This link carries the knee of a folding stay that props a duct flap on indoor switchgear, and it must also stop the stay at full lift; 1,200 are needed a year, for left and right stays that mirror each other. With the knee axis as datum, a rivet with a 5 mm tail and a 10 mm shoulder is fixed at 0, and a 6 mm shoulder 3.9 mm long, shared with a 1.6 mm washer, is the free pivot at 146 mm. The upper link, 20 mm wide and 2 mm thick, turns about the knee on a 2 mm washer against this link's outer face and must stop 47.2 degrees short of straight, with up to 3 N·m on the knee; the next cell begins 17.6 mm outward of that face.

The link has to be a lever and an end stop in one, so I run the strip on past the knee and fold up its end. The upper link's edge then lands on this tab, and no separate stop pin is needed.

- **Tab position:** both links are 20 mm wide. For a stop at 47.2 degrees, the tab's inner face stands 10 / tan 23.6° = 22.9 mm beyond the knee.
- **Fold:** the inside radius is 2 mm, as high as the washer, so the edge meets flat metal and not the curve. The tab rises 10 mm from the face, within the 17.6 mm.
- **Strength:** 3 N·m at 22.9 mm is 131 N, at most 5 mm from the sheet's middle. On half the width, as one corner takes it, that gives 131 x 5 / 6.7 = 98 N/mm².
- **Both hands:** the tab spans the full width, so either corner can do the stopping.

Galvanised DX51D, 2 mm thick, leaves 0.3 mm of play at the free pivot. It is lasered, folded and tumbled. The holes are 5.2 and 6.2 mm.

The part in OpenSCAD (millimetres):

```openscad
// Lower link. The tab beyond the knee meets the upper link's edge when the flap is fully raised.

$fn = 96;

HEIGHT = 2080;
FRAME_H = 1860;
T = 2;
PAN_T = 1.5;
BEND_R = 2;
PIVOT_HOLE = 6.2;
REVEAL = 24;
PIN_IN = 9;
SEAT = REVEAL - PIN_IN;  // from the flap's hinge pin back to the duct's front face
FLAP_OPEN = 85;
FLAP_PIN_Z = HEIGHT - T - PIN_IN;
FLAP_PIN = [-SEAT, FLAP_PIN_Z];  // [y, z]
LINK_L = 146;
LINK_W = 20;
LINK_TAB = 12;
BRACKET_H = 26;
TAIL_PLAY = 0.2;
KNEE_TAIL = 5;
STAY_Y = 45;
STAY_REACH = 174;

// [y, z] of a point on the flap, x along it and z off its face, with the flap raised by angle
function swung(pin, angle, x, z) =
    pin + [
        -(x - PIN_IN) * sin(angle) + (z - PIN_IN) * cos(angle),
        -(x - PIN_IN) * cos(angle) - (z - PIN_IN) * sin(angle)
    ];

STAY_TOP = swung(FLAP_PIN, FLAP_OPEN, STAY_REACH, PAN_T + BRACKET_H);
STAY_FOOT = [STAY_Y, FRAME_H + T + BRACKET_H];
KNEE_BEND = 2 * acos(norm(STAY_TOP - STAY_FOOT) / 2 / LINK_L);

tab = -LINK_W / 2 / tan(KNEE_BEND / 2) - T;

function arc(c, r, from, to, steps = 24) =
    [for (i = [0 : steps])
        let (a = from + (to - from) * i / steps)
        c + r * [cos(a), sin(a)]];

// Section of the folded sheet, T thick with inside radius BEND_R
module folded() {
    bend = [tab + BEND_R + T, BEND_R + T];
    polygon(concat(
        [[tab, LINK_TAB]],
        arc(bend, BEND_R + T, 180, 270),
        [[LINK_L, 0], [LINK_L, T]],
        arc(bend, BEND_R, 270, 180),
        [[tab + T, LINK_TAB]]
    ));
}

// Round hole through the wall at x
module hole(d, x) {
    translate([x, 0, 0])
        cylinder(d = d, h = 4 * T, center = true);
}

module link() {
    difference() {
        union() {
            rotate([90, 0, 0])
                linear_extrude(height = LINK_W, center = true)
                    folded();
            translate([LINK_L, 0, 0])
                cylinder(r = LINK_W / 2, h = T);
        }
        hole(KNEE_TAIL + TAIL_PLAY, 0);
        hole(PIVOT_HOLE, LINK_L);
    }
}

link();
```
